A vacuum pump's side outlet is a thin duct with a water coil round it, leading to an upright riser. This part braces the riser and shields the coil. No vacuum acts on it.

Datum: x runs level from the pump's upright axis, along this part's own axis.

- It joins the pump body, Ø406 at x = 0, and the riser, Ø110 at x = 440.
- Duct and coil need a clear radius of 55 mm up to x = 350, and 53 mm at x = 385.
- A cover over the body is notched for it, at a radius of 78.5 mm.
- A Ø22 water port passes out level through its side at x = 226, 44 mm above the axis.
- A bellows pulls the riser up with 0.8 kN.
- It is in plain view, and gets wiped and knocked.
- 200 a year.

The pull acts 237 mm from the body wall, so the root carries about 190 N·m. A taper suits that: wide where the moment is greatest, and narrow enough to land wholly on the Ø110 riser. I take Ø200 at the pump's axis and Ø100 at the riser's. Where it meets the body the cone is about 154 mm across, just inside the cover's notch, and 2 mm of wall sees only some 5 N/mm². Inside, it clears duct and coil all the way.

Stainless steel 304 welds to both neighbours. The cone is too steep to spin: its side leans only 6.5° from the axis, and a flat disc for it would be some 370 mm across, 3.6 times the small end, far more than 304 takes over one mandrel. So it is rolled from 2 mm sheet and TIG-welded along one seam, clear of the port and dressed flush inside and out. That needs no mandrel, and suits 200 a year.

The blank runs from x = 185 to 430, so that both saddles can be milled from full metal. They follow Ø406 and Ø110, and leave close joints for welding. The port's hole is Ø22.3, drilled level from the side so that the port slides straight in.

CAD program (FreeCAD, mm):

```python
"""Ejector cone."""

import FreeCAD as App
import Part
from FreeCAD import Vector

BORE = 400
WALL = 3
BODY_D = BORE + 2 * WALL  # a wall that bears vacuum and welds
PLAY = 0.3
RISER_X = 440
RISER_D = 110
CONE_Z, CONE = 200, (200, 100)  # outside diameters at the pump's axis and at the riser's
CONE_T, CONE_FROM, CONE_TO = 2, 185, 430  # its wall, and the ends of its blank
DIFFUSER_D = 76
DIFFUSER_X = BORE / 2
FALL = 2.5
COIL_D = 10
SOCKET = 7
FORE_FROM = 28
FORE_LEAD = 24
PORT_D = 22
PORT_L = 52
FORE_R = (DIFFUSER_D + COIL_D) / 2
ON_DIFFUSER = App.Placement(Vector(DIFFUSER_X, 0, CONE_Z), App.Rotation(Vector(0, 1, 0), -FALL))
CONE_PORT = ON_DIFFUSER.multVec(Vector(FORE_FROM, FORE_LEAD - SOCKET + PORT_L, FORE_R))


def cone_r(x):
    return (CONE[0] + (CONE[1] - CONE[0]) * x / RISER_X) / 2


def saddled(blank, x):
    """Fits a blank, whose origin lies x from the pump's axis, between body and riser."""
    for centre, d in ((0, BODY_D), (RISER_X, RISER_D)):
        blank = blank.cut(Part.makeCylinder(d / 2, CONE_Z, Vector(centre - x, 0, -CONE_Z / 2)))
    return blank


big, small = cone_r(CONE_FROM), cone_r(CONE_TO)
profile = Part.makePolygon([
    Vector(CONE_FROM, big - CONE_T, 0),
    Vector(CONE_TO, small - CONE_T, 0),
    Vector(CONE_TO, small, 0),
    Vector(CONE_FROM, big, 0),
    Vector(CONE_FROM, big - CONE_T, 0),
])
part = Part.Face(profile).revolve(Vector(0, 0, 0), Vector(1, 0, 0), 360)
port = Part.makeCylinder(
    (PORT_D + PLAY) / 2, big, Vector(CONE_PORT.x, 0, CONE_PORT.z - CONE_Z), Vector(0, 1, 0)
)
part = part.cut(port)

result = saddled(part, 0)
Part.show(result)
```
